Design a benchtop centrifuge's front housing for its controls and lid ejector (3,000 a year, wiped with water and 70% ethanol), in which spills through the top miss the powered board. In mm right of centre, forward of the drum's axis and above the bench, it seats on the 195 radius drum with 2.9 tapping screws at 0/195/47.5 and 0/195/146, and takes a 27 wide lid striker at 0/198/201, a steel entry plate on M3 screws at ±22/200/201, a 13.3×9.5 ejector that rises 10 from 8.65/200/152 and bottoms under 20 N, and 20.5 buttons, turned 12° outward, at ±40.5/205.5/182.5. The 76×61 keypad centres on 0/208.3/87.5 and leans back 2.5°; right/up from there, the board 4.65 behind it has keys at 25/17.5, 25/1.5, −19/−18.5, 6/−18.5 and 25/−18.5, a 3 mm lamp at −33/25.5, a 45×34 display at −6.5/9.5, and 2.2 tapping screws at −33/−25, 16/−27, 34.5/9.5 and ±33/74.

Keypad, board, buttons and ejector must all line up on a round drum. One injection moulding gives them their seats, bosses and guides together, and the V0 grade of ABS suits a cover over powered electronics. Walls are 2.5 mm, or 2 mm behind the keypad.

The tool opens front to back, so the bosses and ejector guides run that way. The striker's notch is open towards the drum, and at 30 mm wide it leaves 1.5 mm each side. The top slopes 1.5 degrees as draft. Its two screw holes lie across the opening direction and are drilled afterwards. The board's five screw holes are moulded, so they run front to back and taper slightly: square to the board they would lean 2.5° with the keypad, and over their 4 mm depth moulding pins would catch by 4 × tan 2.5° = 0.17 mm. Their bosses do lean, but taper by 3.7° a side and still draw. Each screw stands 2.5° askew in the 1.6 mm board: that takes 1.6 × tan 2.5° = 0.07 mm of the 0.15 mm round it in a 2.5 mm hole, and lifts one side of its 4.2 mm head by 0.18 mm.

A shelf, 1.8 mm thick at the front wall, stops the ejector 8 mm from it: 20 × 8 / (13.3 × 1.8² / 6) = 22 MPa over the ejector's width. The shelf is also a gutter. Spills from the notch run off its back edge, behind the board, and leave through an opening in the housing's floor.

The part in FreeCAD (millimetres):

```python
"""Console."""

import math

import FreeCAD as App
import Part
from FreeCAD import Vector

X, Y, Z = Vector(1, 0, 0), Vector(0, 1, 0), Vector(0, 0, 1)

DRUM_R = 195
DRUM_TOP = 206.5
FRONT = [(20, 211.3, 210.3, 203), (112, 211, 209.9, 202), (204, 210, 205.3, 197)]
WALL, EDGE_X, EDGE_Y, CONSOLE_LOW, CONSOLE_BOLTS = 2.5, 75, -181, 23, (47.5, 146)
DECK = App.Placement(Vector(0, -DRUM_R, 201), App.Rotation(X, 1.5))  # the console's top, with its draft
DECK_BOLTS, NOTCH = [(-22, -5), (22, -5)], (30, 13)
PANEL = App.Placement(Vector(0, -208.3, 87.5), App.Rotation(X, 87.5))  # middle of the keypad's seat
KEYPAD = (76, 61)
EMBOSS = 0.5
SEAT_T = 2
SCREEN = (-6.5, 9.5)
WINDOW = (39, 29)
LAMP = (-33, 25.5)
KEYPAD_R = 2.5
LAMP_D = 3.2
NUB = 1
KEYS = [(25, 17.5), (25, 1.5), (-19, -18.5), (6, -18.5), (25, -18.5)]
BUTTONS = [(-40.5, 95), (40.5, 95)]
BUTTON_D = 20.5
BUTTON_TURN = 12
KEY_H = 5
PANEL_GAP = KEY_H + 0.15 - EMBOSS
PANEL_HOLES = [(-33, -25), (16, -27), (34.5, 9.5), (-33, 74), (33, 74)]
EJECTOR = Vector(8.65, -200.15, 152)
EJECTOR_SIZE = (13.3, 9.5)


def pos(x, y, z=0):
    return App.Placement(Vector(x, y, z), App.Rotation())


def placed(shape, place):
    return shape.transformed(place.toMatrix())


def radial(angle, r, z):
    """A place on the drum whose z points outward and whose y points up."""
    return App.Placement(Vector(), App.Rotation(Z, angle)) * App.Placement(Vector(0, -r, z), App.Rotation(X, 90))


def centred_box(length, width, height):
    return Part.makeBox(length, width, height, Vector(-length / 2, -width / 2, -height / 2))


BOARD_FACE = PANEL * pos(0, 0, -PANEL_GAP)
BUTTON_AT = [BOARD_FACE * App.Placement(Vector(x, y, KEY_H + NUB), App.Rotation(Y, BUTTON_TURN * x / abs(x)))
             for x, y in BUTTONS]
CHUTE = [
    *[(EJECTOR + Vector(side * (EJECTOR_SIZE[0] / 2 + 1), 7, -1), (1.2, 37)) for side in (1, -1)],
    (EJECTOR + Vector(0, -EJECTOR_SIZE[1] / 2 - 0.2, -1), (1.2, 41)),
    (Vector(0, -DRUM_R - 1.3, EJECTOR.z - 1.7), (36, 1.6)),
    (Vector(-16.5, -DRUM_R - 1.5, EJECTOR.z - 1), (1.2, 6)),
]


def outline(corners):
    """A face from corners (x, y) or (x, y, radius)."""
    points = [Vector(c[0], c[1], 0) for c in corners]
    bends = []
    for i, corner in enumerate(points):
        radius = corners[i][2] if len(corners[i]) > 2 else 0
        before = (points[i - 1] - corner).normalize()
        after = (points[(i + 1) % len(points)] - corner).normalize()
        half = before.getAngle(after) / 2
        reach = radius / math.tan(half)
        middle = corner + (before + after).normalize() * (radius / math.sin(half) - radius)
        bends.append((radius, corner + before * reach, middle, corner + after * reach))
    edges = []
    for i, (radius, start, middle, end) in enumerate(bends):
        edges.append(Part.LineSegment(bends[i - 1][3], start).toShape())
        if radius:
            edges.append(Part.Arc(start, middle, end).toShape())
    return Part.Face(Part.Wire(edges))


def turned(corners):
    """A solid about z from corners (r, z) or (r, z, radius)."""
    return outline(corners).rotated(Vector(), X, 90).revolve(Vector(), Z, 360)


def entry_outline(margin):
    side = [(25 + margin / 2, -12 - margin, 7 + margin), (41 + 1.3 * margin, 7)]
    return outline(side + [(-x, *rest) for x, *rest in side[::-1]])


def console_body(inset):
    """The console's outside, or a face so far within it."""
    sections = []
    for z, middle, cheek, flank in FRONT:
        side = [(20, (middle - cheek) / 6 - middle + inset), (41 - 0.15 * inset, inset - cheek), (60 - 0.6 * inset, 0.8 * inset - flank),
                (EDGE_X - 0.87 * inset, EDGE_Y + inset / 2), (EDGE_X + 3 - 0.87 * inset, EDGE_Y + 6 + inset / 2)]
        points = [Vector(x, y, z) for x, y in [(-x, y) for x, y in side[::-1]] + [(0, inset - middle)] + side]
        front = Part.BSplineCurve()
        front.interpolate(points)
        sections.append(Part.Wire([front.toShape(), Part.LineSegment(points[-1], points[0]).toShape()]))
    body = Part.makeLoft(sections, True, False, False, 8)
    body = body.common(turned([(0, 0), (217 - inset, 0), (217 - inset, 189 - inset / 2), (202.5 - inset / 2, 201.5 - inset, 12 - inset), (0, 201.5 - inset)]))
    # pedestal of the entry plate
    pedestal = entry_outline(1 - inset).extrude(Vector(0, 0, 14))
    body = body.fuse(placed(pedestal, DECK * pos(0, 0, -12)))
    above = Part.makeBox(500, 500, 100, Vector(-250, -250, -inset))
    body = body.cut(placed(above, DECK))
    below = Part.makeBox(500, 500, 100, Vector(-250, -250, -100))
    low = App.Placement(Vector(0, EDGE_Y, CONSOLE_LOW + inset), App.Rotation(X, -4))
    body = body.cut(placed(below, low)).removeSplitter()
    bottom = min(body.Faces, key=lambda f: f.CenterOfMass.z)
    front_edge = min(bottom.Edges, key=lambda e: e.CenterOfMass.y)
    body = body.makeFillet(1.5 * WALL - inset, [front_edge])
    deep = inset * SEAT_T / WALL
    seat = []
    for z, wider, brow in ((-deep, 1 + 2 * inset, 0), (5, 7 + 2 * inset, 14 + 3 * inset)):
        x, y, r = (KEYPAD[0] + wider) / 2, (KEYPAD[1] + wider) / 2, KEYPAD_R + wider / 2
        rim = outline([(-x, -y, r), (x, -y, r), (x, y + brow, r), (-x, y + brow, r)])
        seat.append(placed(rim.OuterWire, PANEL * pos(0, 0, z)))
    return body.cut(Part.makeLoft(seat, True, True))


def console_drain():  # lets spills out
    y, z = 10 - DRUM_R, CONSOLE_LOW - 30
    narrow = 30 - 19 / math.tan(math.radians(80))
    points = [Vector(-30, y, z), Vector(-narrow, y - 19, z), Vector(narrow, y - 19, z), Vector(30, y, z)]
    return Part.Face(Part.makePolygon(points + points[:1])).extrude(Vector(0, 0, 36))


def chute_rib(at, size):
    """A bar that runs outward from its place and widens by its draft."""
    ends = []
    for run, grow in ((0, 0), (16, 16 * math.tan(math.radians(0.6)))):
        x, y = size[0] / 2 + grow, at.y - run
        low, high = at.z - grow, at.z + size[1] + grow
        points = [Vector(at.x - x, y, low), Vector(at.x + x, y, low), Vector(at.x + x, y, high), Vector(at.x - x, y, high)]
        ends.append(Part.makePolygon(points + points[:1]))
    return Part.makeLoft(ends, True, True)


room = console_body(WALL)
posts = [placed(Part.makeCone(3, 3.3, 20), radial(0, DRUM_R - 1, z)) for z in CONSOLE_BOLTS]
posts += [placed(Part.makeCone(2.3, 3.2, 14), BOARD_FACE * pos(x, y)) for x, y in PANEL_HOLES]
room = room.cut(posts)
seats = [place * pos(0, 0, -2.4) for place in BUTTON_AT]  # seats of the buttons' flanges
room = room.cut([placed(Part.makeCone(BUTTON_D / 2 + 2, BUTTON_D / 2 + 4, 5), seat) for seat in seats])
room = room.fuse([placed(Part.makeCone(BUTTON_D / 2 + 2.6, BUTTON_D / 2 + 1.5, 4, Vector(0, 0, -4)), seat) for seat in seats])
room = room.removeSplitter()
for at, size in CHUTE:
    room = room.cut(chute_rib(at, size))

console = console_body(0).cut(room)
console = console.cut(Part.makeCylinder(DRUM_R, DRUM_TOP))
console = console.common(centred_box(2 * EDGE_X - 1, 500, 500))
console = console.cut(console_drain())

holes = [placed(Part.makeCone(1.22, 1.05, 15), radial(0, DRUM_R - 1, z)) for z in CONSOLE_BOLTS]
# The board's screw holes run with the tool, not square to the board
holes += [placed(Part.makeCone(0.88, 0.83, 5, Vector(0, 0, -1)), App.Placement(BOARD_FACE.multVec(Vector(x, y, 0)), App.Rotation(X, 90)))
          for x, y in PANEL_HOLES]
holes += [placed(Part.makeCylinder(5, 5), PANEL * pos(x, y, -2.5)) for x, y in KEYS]
holes.append(placed(Part.makeCylinder(LAMP_D / 2 + 0.1, 5), PANEL * pos(*LAMP, -2.5)))
holes.append(placed(centred_box(WINDOW[0] + 7, WINDOW[1] + 6, 5), PANEL * pos(*SCREEN)))
for place in BUTTON_AT:
    middle = App.Placement(place.multVec(Vector(0, 0, -0.7)), App.Rotation(X, 90))
    holes.append(placed(Part.makeCone(BUTTON_D / 2 + 0.15, BUTTON_D / 2 + 0.3, 14, Vector(0, 0, -7)), middle))
holes.append(placed(centred_box(*NOTCH, 8), DECK))
holes += [placed(Part.makeCylinder(1.7, 8), DECK * pos(x, y, -4)) for x, y in DECK_BOLTS]
for hole in holes:
    console = console.cut(hole)

result = console.removeSplitter()
Part.show(result)
```
